- A hospital robot has a pressure-sensitive rubber edge, 20 mm tall, clipped to an aluminium rail across each end. The rail lies on a 3 mm plastic cover, and this part backs it from inside between its two middle screws.
- Neighbours, from the middle of the rail: steel lugs 6 mm thick, welded to the chassis or part of it, with their inner edges 80 mm to each side. Their outer faces lie on the cover's inside.
- The edge's 3 mm lead comes through 46 mm to one side, at mid-height, in a push-in rubber bush with a 7 mm shank.
- Load: the loaded robot, 380 kg, touching a wall at 0.15 m/s and stopping in the edge's 4.5 mm of travel. That is about 1 kN on average, anywhere on the span, with a peak of up to twice as much.
- Two per robot, 400 a year.

Without a backing, the plastic cover would give way under the rail and the edge would switch late. A flat steel bar between the lugs is enough. It is 160 mm long to fill the gap, 20 mm tall like the rubber edge, and 6 mm thick so that it lies flush with the lugs on both faces.

Welded at both ends, it sees 1,000 × 160 / 8 = 20 N m from a knock at mid-span, but 1,000 × 160 × 4 / 27 = 23.7 N m, at the nearer weld, from one a third of the way along. Over a section of 120 mm³ that is 198 MPa, and a peak of twice the average gives 395 MPa. That is 40 over the yield of S355, so I chose S500MC, which yields at 500. A stronger bar alone would not do, as the lugs take the same moment at the weld. The front ones meet only 18 mm of its height, or 108 mm³, which makes 439 MPa there at the peak. So I ask the designers of the front lugs, which are S235, and of the rear bridge, which is S355 and has the rear lugs as its tabs, to change to S500MC too. Their shapes can stay: the bridge's 9 mm bends are just wide enough for this steel at 6 mm. The bar's welds go right through, with a wire that also yields at 500 MPa or more. At the front they must also fill the gap at the lugs' rounded upper corners: the straight edges alone meet 15 mm of the bar, or 90 mm³, which would make 527 MPa. Lugs that reached 20 mm further in, with a shorter bar, would let S355 do, but they would run into the blocks that hold the skirts, which extend 70 mm to each side.

The one hole is 7 mm, for the lead's bush. It falls 34 mm from an end, where a knock right on it bends the bar most, by 9 N m. Over the 78 mm³ left beside the hole that is 115 MPa, and 230 MPa at the peak. The bar is laser-cut flat, needs no bend, and is powder coated.

The part in FreeCAD (millimetres):

```python
"""Bumper bar, of S500MC, which its neighbours must change to as well. Welded between two cover lugs or tabs, it backs the bumper rail's whole span; z = 0 lies on the shell."""

import FreeCAD as App
import Part
from FreeCAD import Vector

BUMPER_H = 20
RAIL_SCREW_X = 96
EDGE_LEAD_X = -46
LEAD_BUSH = (7, 5.5, 10, 1.5)
PLATE = 6
COVER_TAB_W = 32

BAR_LEAD = Vector(-EDGE_LEAD_X, 0, -PLATE)

length = 2 * RAIL_SCREW_X - COVER_TAB_W
bar = Part.makeBox(length, BUMPER_H, PLATE, Vector(-length / 2, -BUMPER_H / 2, -PLATE))
bar = bar.cut(Part.makeCylinder(LEAD_BUSH[0] / 2, PLATE, BAR_LEAD))

result = bar
Part.show(result)
```
